When someone shoves our 45 kg indoor robot, its far casters lift and it leans. We need a foot that catches it before the covers touch the floor. Eight stand round each robot, so 4,000 a year.

Each hangs from a steel floor plate, 4 mm thick, whose underside is 34 mm above the floor. The plate has an M4 threaded hole for it, 234 mm from the robot's axis; a cover stands at 244 mm, and a wheel passes 22 mm from the nearest of the holes. The foot must end 9 mm above the floor to clear ramps and sills. In the worst case one foot carries the whole robot, 441 N, while sliding on stone, wood or carpet. It must not mark the floor, and it must not work loose.

The part is a short post, 34 - 9 = 25 mm high, that slides on finished floors. Acetal slides well and does not scratch, and a plain round shape turns from bar with no tool to pay off.

At 14 mm diameter it stays 3 mm inside the cover. A 4.5 mm hole takes an M4 x 25 cap screw from below. An 8 mm counterbore, 6 mm deep, sinks the 4 mm head 2 mm behind the tip, so steel never meets the floor. That leaves 19 mm under the head and 6 mm of screw for the plate's 4 mm of thread.

The tip's edge is rounded by 2 mm to ride over carpet and joints. The flat left there is a ring of 10 by 8 mm, 28 mm², so 441 N presses with 16 MPa where the foot stands flat; while the robot leans, it bears on the rounded edge. The weight runs straight up into the seat, but sliding also drags the tip sideways: at a friction of 0.3 that is 0.3 x 441 = 132 N, 25 mm below the seat, or 3.3 N m. Levered over the seat's rim, 6.5 mm from the axis, it pulls the screw with at most 510 N, a tenth of what an M4 of class 8.8 bears. The head then presses on the acetal with under 30 MPa and the post bends with 16 MPa, where acetal yields at about 65. So the screw keeps the skid upright as well as in place. It gets 0.3 N m and thread lock, since acetal creeps under a tight head.

The model, in FreeCAD:

```python
"""Skid, drawn upside down: z runs from its seat under the floor plate's edge down to its tip. It meets the floor only when a shove lifts the far casters, and keeps the covers off it."""

import FreeCAD as App
import Part
from FreeCAD import Vector

clear = {2.5: 2.9, 3: 3.4, 4: 4.5, 5: 5.5, 6: 6.6, 8: 9}
floor_z = 34
skid_d = 14
skid_gap = 9
skid_nose = 2
skid_h, skid_grip, skid_counterbore = floor_z - skid_gap, 19, 8  # for an M4 cap screw at 0.3 N m


def bore(shape, d, depth, start=0):
    """Plain hole along the z axis."""
    return shape.cut(Part.makeCylinder(d / 2, depth, Vector(0, 0, start)))


r = skid_d / 2
skid = Part.makeCylinder(r, skid_h)
skid = skid.makeChamfer(0.5, [e for e in skid.Edges if e.CenterOfMass.z < 0.01])
skid = skid.makeFillet(skid_nose, [e for e in skid.Edges if e.CenterOfMass.z > skid_h - 0.01])
skid = bore(skid, clear[4], skid_h)
skid = bore(skid, skid_counterbore, skid_h - skid_grip, start=skid_grip)

result = skid
Part.show(result)
```
